A mobile robot's thin plastic shell hangs free at its lower edge, and needs backing where a foot or a rack leg may push it in with 500 N. The backing stands on the steel base plate, just inside a 4 mm rail that runs round the base's edge. Measured up from the base plate's top, the rail ends at 12 mm and the shell begins at 13.5 mm. The shell's inner face lies 0.5 to 1 mm outside the rail's inner face. There are four such places on each robot, so 1,600 are needed a year, for dry indoor use.

The push acts inward, where the rail gives no help, so the lug works as a short cantilever from the base. I cut it flat from 5 mm S235 and weld it on edge, against the rail.

At 23 mm high it overlaps the shell by 9.5 mm. It is 30 mm long, so 500 N at its top gives 500 × 23 / (30 × 5² / 6) = 92 MPa at the foot, well under the steel's 235. The shell touches it after moving 1 mm at most. The two upper corners have a 4 mm radius, so that they don't dig into the plastic. It needs no bend, hole or machining.

CAD program (CadQuery, mm):

```python
"""Shell lug. Stands on the base inside the rail, and takes a knock on the shell's side; y is up."""

import cadquery as cq

LUG = (30, 23, 5)

length, high, t = LUG
lug = (
    cq.Workplane("XY")
    .box(length, high, t, centered=(True, False, False))
    .edges("|Z and >Y")
    .fillet(4)
)

result = lug
```
